- Leads a pool robot's pump flow, 15 m³/h, to a top port or to either side.
- Datum: pump axis, deck's top face z 0; x right, y forward.
- Inside: a turning sleeve, radius 48.6, top at z 52.6; a pinion, radius 12.5, at (-40.3, 40.3), up to z 12.6.
- Side outlets: necks at x ±115.5, open from y -33 to 13 and z 20 to 53.
- Top outlet: a port at z 72.5, a 131-degree sector behind the axis, from y -14 back to radius 48.
- Deck, 2.5 thick: 6 mm pins at (±48, -45); slots 15 x 2.8 at x ±80, outer edges near y -37 and 17; a 5 mm kerb, radius 52, round the front; sills 19.5 high and 2.2 thick at x ±113.5, from y -34.2 to 14.2, which shut the ducts' ends below the necks.
- Cover posts end at z 55.6 above (±75, 11).
- 5 kPa inside with one side open. A child's hand must not enter the top port.
- Removable without tools. 40,000 a year.

The deck can serve as the floor, so the manifold is an open channel turned upside down: a round chamber, a cross duct and a riser. One core forms all of it from below, and PP suits the wet, lightly loaded job.

With one side open, 5 kPa acts on the chamber's 7,600 mm² and one duct's 3,400 mm² and lifts the piece with about 55 N. Four clips, 14 mm wide and 1.6 mm thick, hang from the duct walls and hook 0.9 mm under the deck. Their barbs point outward, so the pressure that bows the walls also presses them home. Squeezing each duct frees them. Two lugs on the pins place the piece, and the kerb backs the chamber's front wall.

Walls are 2.5 mm thick. The chamber's 49.3 mm radius clears the sleeve, with a low bulge for the pinion. The riser's front wall slopes back 14 mm to meet the top port. Seven bars across its mouth, at x 0, ±13, ±26 and ±39, keep a child's hand out: they leave gaps of at most 11.4 mm, for fingers only. With just the two at ±13 the gaps would be 24 x 34 mm in the middle and up to 30 x 32 mm at the sides. A small child's hand may pass these: ISO 13857 reckons with a child's arm in square openings of over 20 mm.

The part in build123d (millimetres):

```python
"""Manifold. Four clips tie it to the deck against the pump's pressure, which presses them home; a squeeze on each duct's walls frees them.
Drawn from the robot's origin: the pump's axis is at y 83, and the deck's top face at z 173.5."""

import math
from build123d import *

WALL = 2.5
DRAFT = 1.0
RIB_DRAFT = 0.6
MODULE = 1.5
PINION_TEETH = 14
SLEEVE_TEETH = 62
RIM_Z = 171
DUCT_END = 115
LINER_Z = 246
PUMP_AT = (0, 83)
SLEEVE_MESH, ACTUATOR_ANGLE = MODULE * (SLEEVE_TEETH + PINION_TEETH) / 2, 135
ACTUATOR_AT = (SLEEVE_MESH * math.cos(math.radians(ACTUATOR_ANGLE)), PUMP_AT[1] + SLEEVE_MESH * math.sin(math.radians(ACTUATOR_ANGLE)))
DECK_Z = RIM_Z + WALL
DIVERTER_SWING = 135
SLEEVE_GEAR = 13
CHAMBER_R = 49.3
MANIFOLD_Z = 229
PORT_Y = 69
MOUTH_Y = 82.5
DUCT_Y = (46, 100)
MANIFOLD_PIN = (48, 38)
DUCT_CLIP_X, DUCT_CLIP_WIDTH, DUCT_CLIP, DUCT_BARB, DUCT_BARB_Z = 80, 14, 1.6, 1, RIM_Z - 0.2
PORT_HALF = DIVERTER_SWING / 2 - 2
PORT_BAR = 13  # from each bar in the top port to the next


def lean(height, angle=DRAFT):
    return abs(height) * math.tan(math.radians(angle))


def both(points):
    """Each place and its mirror image across the robot."""
    return [(side * x, *rest) for x, *rest in points for side in (1, -1)]


def outline(points, radius=0):
    """A polygon; radius rounds every corner, or one radius is given for each."""
    face = Face(Wire.make_polygon(points))
    for point, r in zip(points, radius if isinstance(radius, list) else [radius] * len(points)):
        if r:
            face = face.fillet_2d(r, [face.vertices().sort_by_distance(point)[0]])
    return face


def grown(points, by):
    """The polygon with each side moved outward."""
    p = [Vector(q) for q in points]
    turn = math.copysign(1, sum(a.cross(b).Z for a, b in zip(p, p[1:] + p[:1])))
    normals = [(b - a).normalized().cross(Vector(0, 0, turn)) for a, b in zip(p, p[1:] + p[:1])]
    return [tuple(q + (m + n) * (by / (1 + m.dot(n))))[:2] for q, m, n in zip(p, normals[-1:] + normals, normals)]


def drafted(face, z0, z1, draft=DRAFT):
    """A face that lies at z0, extruded to z1 and narrowing by the draft."""
    solid = Solid.extrude(Pos(0, 0, z0) * face, (0, 0, z1 - z0))
    return solid.draft([f for f in solid.faces() if abs(f.normal_at().Z) < 0.5], Plane((0, 0, z0), z_dir=(0, 0, z1 - z0)), draft) if draft else solid


def slab(width, length, radius, z0, z1, at=(0, 0), draft=DRAFT):
    """A rounded block that has its sizes at z0 and narrows toward z1."""
    return drafted(outline([(at[0] + a * width / 2, at[1] + b * length / 2) for a, b in ((-1, -1), (1, -1), (1, 1), (-1, 1))], radius), z0, z1, draft)


def peg(d, z0, z1, at=(0, 0), draft=RIB_DRAFT):
    """A round post or core pin that has its diameter at z0 and narrows toward z1."""
    seat = Plane((at[0], at[1], z0), x_dir=(1, 0, 0), z_dir=(0, 0, z1 - z0))
    return Solid.make_cone(d / 2, d / 2 - lean(z1 - z0, draft), abs(z1 - z0), seat) if draft else Solid.make_cylinder(d / 2, abs(z1 - z0), seat)


def rod(d, z0, z1, at=(0, 0)):
    return peg(d, z0, z1, at, 0)


def across(face, x0=-260, x1=260):
    """A side profile (y, z), drawn out across the robot."""
    return Solid.extrude(Plane.YZ.offset(x0) * face, (x1 - x0, 0, 0))


def rib(a, b, root, z0, z1, draft=RIB_DRAFT):
    """A straight rib from a to b that thins from z0 toward z1."""
    way = Vector(b) - Vector(a)
    return Pos((Vector(a) + Vector(b)) / 2) * Rot(0, 0, math.degrees(math.atan2(way.Y, way.X))) * slab(way.length, root, 0, z0, z1, draft=draft)


def port(by, z0, z1, draft=DRAFT, edge=PORT_Y):
    """The rear sector of the pump chamber's roof, up to its front edge, which rises to the top port; at z0 it is grown by so much."""
    spread, front, rear = math.tan(math.radians(PORT_HALF)), edge - PUMP_AT[1], -60
    wedge = outline(grown([(spread * front, front), (spread * rear, rear), (-spread * rear, rear), (-spread * front, front)], by))
    return Pos(*PUMP_AT) * (peg(2 * (CHAMBER_R - 0.8 + by), z0, z1, draft=draft) & drafted(wedge, z0, z1, draft))


DUCT_CLIP_SEATS = [Pos(side * DUCT_CLIP_X, y) * Rot(0, 0, turn) for side in (1, -1) for y, turn in zip(DUCT_Y, (180, 0))]  # on the ducts' walls; y points outward


def riser(depth):
    """The way from the chamber to the top port, grown by depth; its front wall slopes, and leads the flow into that port."""
    roof, top = MANIFOLD_Z - WALL, LINER_Z - 0.3
    foot, way = Vector(PUMP_AT[1], roof), Vector(PORT_Y - PUMP_AT[1], top - roof)
    slope = outline(grown([foot - way, foot + 2 * way, (0, 2 * top - roof), (0, 2 * roof - top)], depth))
    return port(depth, roof + depth - 1, top + (depth < WALL), RIB_DRAFT, MOUTH_Y) & across(slope)


def manifold_room(depth):
    """The manifold's inside, grown by depth: pump chamber, cross duct and the riser to the top port."""
    top, width = MANIFOLD_Z - WALL + depth, DUCT_Y[1] - DUCT_Y[0] - 2 * WALL + 2 * depth
    low, reach = DECK_Z - (depth < WALL), DUCT_END + 2 * (depth < WALL)
    return [peg(2 * (CHAMBER_R + depth), low, top, PUMP_AT, RIB_DRAFT), slab(2 * reach, width, 0, low, top, (0, sum(DUCT_Y) / 2), RIB_DRAFT),
            peg(2 * (13.2 + depth), low, DECK_Z + SLEEVE_GEAR + 0.3 + depth, ACTUATOR_AT), riser(depth)]


tip = DUCT_BARB_Z - 4
clip = outline([(0, DECK_Z), (-DUCT_CLIP, DECK_Z), (0.1 - DUCT_CLIP, tip), (-0.4, tip), (DUCT_BARB, DUCT_BARB_Z - 0.8), (DUCT_BARB, DUCT_BARB_Z), (0, DUCT_BARB_Z)])
with BuildPart() as manifold:
    add(manifold_room(WALL))
    add([slab(14, 16, 4, DECK_Z, DECK_Z + WALL, (x, y + 2)) - rod(6.2, DECK_Z, 180, (x, y)) for x, y in both([MANIFOLD_PIN])])
    add(manifold_room(0), mode=Mode.SUBTRACT)
    add([seat * (across(clip) & slab(DUCT_CLIP_WIDTH, 10, 0, DECK_Z, tip)) for seat in DUCT_CLIP_SEATS])
    add([rib((x, 30), (x, MOUTH_Y), 1.6, LINER_Z - 0.3, LINER_Z - 6) & riser(1) for x in range(-3 * PORT_BAR, 4 * PORT_BAR, PORT_BAR)])  # these seven keep a child's hand out of the port

result = manifold.part
```
